- This is the fixed terminal of a vacuum interrupter. It brings 1,250 A through the end cap to the fixed contact and takes the contact force into the breaker's plate.
- Heights run from the plate's face, z = 0.
- An M12 bolt from below pulls it onto the plate at 40 Nm. That torque must not reach the cap or the ceramic.
- Steel cap: hole 28.3 mm, floor from z = 5 to 6, brazed vacuum-tight. A washer with the same hole lies on it up to z = 8.5.
- Field coil: sits at z = 37.5, 6 mm floor with a 16 mm hole. Above it stands a support tube, also 16 mm in the bore. Both must be centred.
- Load: 2,500 N axially, at every closing.
- Brazed at 900 °C, so any metal ends up annealed.
- Yearly need: 20,000.

Current and a vacuum braze call for oxygen-free copper, turned from bar. The cap's hole sets the 28 mm shank.

A 42 mm pad, 5 mm thick, gives about 1,100 mm² of contact on the plate, and its shoulder locates the cap. Two flats, 36 mm across, let a spanner or a slot in the plate hold the 40 Nm. The pad is silver-plated.

The copper is soft after brazing, so the bolt runs in a wire insert 24 mm long. At 40 Nm the bolt pulls about 16.7 kN, which puts 18 MPa of shear on the copper round the 12.5 mm drilled hole (π × 12.5 × 24 mm). That leaves little margin in annealed copper, so it needs a test. Around the insert's 14.27 mm thread 456 mm² remains, or 2.7 A/mm². The hole is blind: its point ends about 4 mm below the coil's seat, so the vacuum wall stays whole.

At the top a 15.9 mm spigot, 8 mm long, passes through the coil's 6 mm floor and enters the support by 2 mm. It centres both with 0.1 mm for braze.

The model, in CadQuery:

```python
"""Fixed stem."""

from math import radians, tan
import cadquery as cq

BRAZE_PLAY = 0.1  # off the diameter of each brazed spigot
EDGE = 0.5
TUBE_L = 120
SEAL_T = 1
CAP_H = 7
CAP_T = 1
STEM_D = 28
COLLAR_H = 1.5
SPIGOT_D, SPIGOT_L = 16, 8  # centres coil and support
PAD_D, PAD_H, PAD_AF = 42, 5, 36  # flats for a thin spanner or a slot in the breaker's plate
BOLT_SEAT, BOLT_TAP_L, BOLT_DRILL, BOLT_DRILL_L = 14.27, 27, 12.5, 31  # DIN 8140 EG M12
DRILL_POINT = 140
COIL_H = 17
DISC_T = 4
BELLOWS_L = 58
HOOD_T = 1
TUBE_Z = PAD_H + CAP_H + SEAL_T
TUBE_TOP = TUBE_Z + TUBE_L
CAP_TOP = TUBE_TOP + SEAL_T + CAP_H
BELLOWS_Z = CAP_TOP - CAP_T - BELLOWS_L
STEM_Z = BELLOWS_Z - HOOD_T - COLLAR_H
CONTACT_Z = STEM_Z - COIL_H - DISC_T
FIXED_L = CONTACT_Z - DISC_T - COIL_H


def tapped_hole(d, depth, drill, drill_depth):
    """The room of a blind tapped hole, from z = 0 upward."""
    point = drill / 2 / tan(radians(DRILL_POINT / 2))
    return (
        cq.Workplane("XZ")
        .polyline([(0, 0), (0, drill_depth + point), (drill / 2, drill_depth), (drill / 2, depth),
                   (d / 2, depth), (d / 2, 0)])
        .close()
        .revolve(360, (0, 0, 0), (0, 1, 0))
    )


pad = (
    cq.Workplane("XY")
    .circle(PAD_D / 2)
    .extrude(PAD_H)
    .faces("<Z").edges().chamfer(EDGE)
    .intersect(cq.Workplane("XY").box(2 * PAD_D, PAD_AF, PAD_H, centered=(True, True, False)))
)

stem = (
    cq.Workplane("XY")
    .workplane(offset=PAD_H)
    .circle(STEM_D / 2)
    .extrude(FIXED_L - PAD_H)
    .faces(">Z").workplane()
    .circle((SPIGOT_D - BRAZE_PLAY) / 2)
    .extrude(SPIGOT_L)
    .faces(">Z").edges().chamfer(EDGE)
)

result = pad.union(stem).cut(tapped_hole(BOLT_SEAT, BOLT_TAP_L, BOLT_DRILL, BOLT_DRILL_L))
```
